Each of a robot hand's five fingers has a small gear motor in a block, and this piece holds the motor there and limits the finger's sideways swing. The datum is the motor's axis at the block's front face. The block has an 8 mm bore and two M2 threads 6 mm to either side. The motor has an M6 x 0.5 nose, 3.5 mm long, and its face lies 3.5 mm behind the datum. Its 7.5 mm pinion begins 1.6 mm in front. A yoke turns about an axis 13 mm above, with a collar of 13 mm diameter and a 2 mm steel pin at 7.4 mm radius, which hangs straight down in mid-travel. The pin must stop at 39° to either side, against up to 1.18 N m. Ten pieces a year are needed.

The pinion leaves only 1.6 mm in front of the block, so the plate is 1.5 mm thick. The motor's nose ends at the block's face and does not reach the plate. A boss, 3.5 mm long and a close fit in the 8 mm bore, therefore takes the nose's thread and centres the motor, whose face seats on its end.

The M2 heads are 3.8 mm across. At 6 mm from the axis they clear the pinion's tips by 0.35 mm.

The upper edge is cut to 6.7 mm radius round the yoke's collar. A 2.3 mm wide curved slot there leaves a horn on each side. The slot's round ends catch the pin at 39°. The pin lands with 1.18 N m / 7.4 mm = 160 N. The horn is about 2.4 mm wide there, so it shears at roughly 45 MPa. Bending weighs more: the push passes 1.8 mm from the middle of that section, which gives 160 N x 1.8 mm / (1.5 x 2.4² / 6 mm³) = 200 MPa. The upward pull adds some 30 MPa, and 7075-T6 yields only near 500 MPa, so the horn holds.

Thin horns and a fine thread call for a strong aluminium, 7075-T6. It is milled from bar and anodised.

The part in build123d (millimetres):

```python
"""Motor flange. Takes the motor's M6 x 0.5 nose, and stops the yoke's pin between two horns; z forward from the block's face, y up toward the yoke's axis."""

import math
from collections import namedtuple
from build123d import *

FRONT = (1, 0, 0)
Screws = namedtuple("Screws", "standard size length seats")
Gear = namedtuple("Gear", "module teeth angle shift addendum", defaults=(20, 0, 1))
Motor = namedtuple("Motor", "head head_length can length pilot pilot_height shaft shaft_length flat bolts bolt_circle bolt_size encoder", defaults=[0])


def seat(x, y, z, way):
    """A place whose Z points along way."""
    return Plane((x, y, z), z_dir=way).location


def polar(radius, angle):
    return radius * math.cos(math.radians(angle)), radius * math.sin(math.radians(angle))


def centres(first, second):
    return first.module * (first.teeth + second.teeth) / 2


CLEARANCE = {1.6: 1.8, 2: 2.2, 2.2: 2.5, 2.5: 2.7, 2.9: 3.4, 3: 3.4, 4: 4.5, 5: 5.5, 6: 6.6, 8: 9}  # ISO 273
COUNTERBORE = {1.6: 3.4, 2: 4.3, 2.2: 4.6, 2.5: 5.2, 2.9: 6.5, 3: 6.5, 4: 8, 5: 10, 6: 11, 8: 15}
CAP = "ISO4762"
SUNK = "ISO10642"
LEAD_IN = 0.3
BASE_MOTOR = Motor(10, 20, 10, 53, 6, 3.5, 2, 7, 0.2, 0, 0, 0)  # its pilot is an M6 x 0.5 nose
SPREAD_PINION, SECTOR = Gear(0.5, 13), Gear(0.5, 39)
MOTOR_DROP = centres(SPREAD_PINION, SECTOR)
BLOCK_NOSE = -14
BLOCK_END = 3.5
FLANGE = 1.5
FLANGE_BOSS = 8
MOTOR_FLANGE_SCREWS = Screws(CAP, 2, 5, [seat(BLOCK_NOSE + FLANGE, y, -MOTOR_DROP, FRONT) for y in (-6, 6)])
SPREAD_STOP = 39
STOP_PIN = 2
STOP_RADIUS = 7.4
YOKE_COLLAR = 6.5


def belt(*circles, inset=0):
    """The face round circles (x, y, radius) taken anticlockwise; a negative radius is a hollow curve, 0 a sharp corner."""
    circles = [(Vector(x, y), r - inset) for x, y, r in circles]
    runs = []
    for (a, ra), (b, rb) in zip(circles, circles[1:] + circles[:1]):
        angle = math.atan2(b.Y - a.Y, b.X - a.X) - math.acos((ra - rb) / (b - a).length)
        out = Vector(math.cos(angle), math.sin(angle))
        runs.append((a + out * ra, b + out * rb, angle))
    edges = []
    for (centre, r), before, after in zip(circles, runs[-1:] + runs, runs):
        if r:
            turn = (after[2] - before[2]) % math.copysign(math.tau, r)
            edges.append(Edge.make_three_point_arc(before[1], centre + Vector(*polar(r, math.degrees(before[2] + turn / 2))), after[0]))
        edges.append(Edge.make_line(after[0], after[1]))
    return Face(Wire(edges))


def outline(*corners, inset=0):
    """The face through corners (x, y) or (x, y, radius)."""
    if sum(a[0] * b[1] - a[1] * b[0] for a, b in zip(corners, corners[1:] + corners[:1])) < 0:
        corners = corners[::-1]
    points, circles = [Vector(*c[:2]) for c in corners], []
    for before, point, after, corner in zip(points[-1:] + points, points, points[1:] + points[:1], corners):
        a, b = (before - point).normalized(), (after - point).normalized()
        side = math.copysign(1, b.cross(a).Z)
        radius = max(corner[2] - side * inset, 0.3) if len(corner) > 2 else 0
        centre = point + (a + b) * ((radius + side * inset) / abs(a.cross(b).Z))
        circles.append((centre.X, centre.Y, side * radius))
    return belt(*circles)


def along_z(face, start, end, mode=Mode.ADD, at=Location()):
    """Extrudes an (x, y) face."""
    extrude(at * (Plane.XY.offset(start) * face), end - start, Plane(at).z_dir, mode=mode)


def about_z(*profile, mode=Mode.ADD, at=Location()):
    """Revolves a profile of (radius, z) corners."""
    revolve(at * (Plane.XZ * outline(*profile)), Axis(at), mode=mode)


def holes(seats, *profile, at=Location()):
    """Cuts a hole whose wall runs down through (diameter, z) at each seat."""
    wall = [(d / 2, z) for d, z in profile if d]
    tool = Solid.revolve(Plane.XZ * outline((0, profile[0][1]), *wall, (0, profile[-1][1])), 360, Axis.Z)
    with Locations(*[at * place for place in seats]):
        add(tool, mode=Mode.SUBTRACT)


def drill(seats, diameter, depth, at=Location()):
    holes(seats, (diameter, 0), (diameter, -depth), at=at)


def clear(screws, depth, recess=0, at=Location(), hole=0):
    """Clearance holes; recess is the room for the head above its seat."""
    hole, room = hole or CLEARANCE[screws.size], COUNTERBORE[screws.size]
    if screws.standard == SUNK:
        head = 2.24 * screws.size
        wall = [(head + 2 * recess, recess), (hole, (hole - head) / 2)]
    else:
        wall = [(room, recess), (room, 0), (hole, 0)] if recess else [(hole, 0)]
    holes(screws.seats, *wall, (hole, -depth), at=at)


slot = STOP_PIN + 0.3
sweep = SPREAD_STOP - math.degrees((slot - STOP_PIN) / 2 / STOP_RADIUS)
with BuildPart() as flange:
    along_z(belt((6, 0, 2), (7, 8.5, 1), (-7, 8.5, 1), (-6, 0, 2), (0, 0, 4.6)), 0, FLANGE)
    with BuildSketch() as way_round:
        with Locations((0, MOTOR_DROP)):
            Circle(YOKE_COLLAR + 0.2)
        SlotArc(Edge.make_circle(STOP_RADIUS, Plane((0, MOTOR_DROP, 0)), 270 - sweep, 270 + sweep), slot)
    extrude(way_round.sketch, FLANGE, mode=Mode.SUBTRACT)
    about_z((0, -BLOCK_END), (FLANGE_BOSS / 2 - LEAD_IN, -BLOCK_END), (FLANGE_BOSS / 2 - 0.02, LEAD_IN - BLOCK_END), (FLANGE_BOSS / 2 - 0.02, 0), (0, 0))
    drill([Pos(0, 0, FLANGE)], BASE_MOTOR.pilot, FLANGE + BLOCK_END)
    clear(MOTOR_FLANGE_SCREWS._replace(seats=[Pos(x, 0, FLANGE) for x in (-6, 6)]), FLANGE)

result = flange.part
```
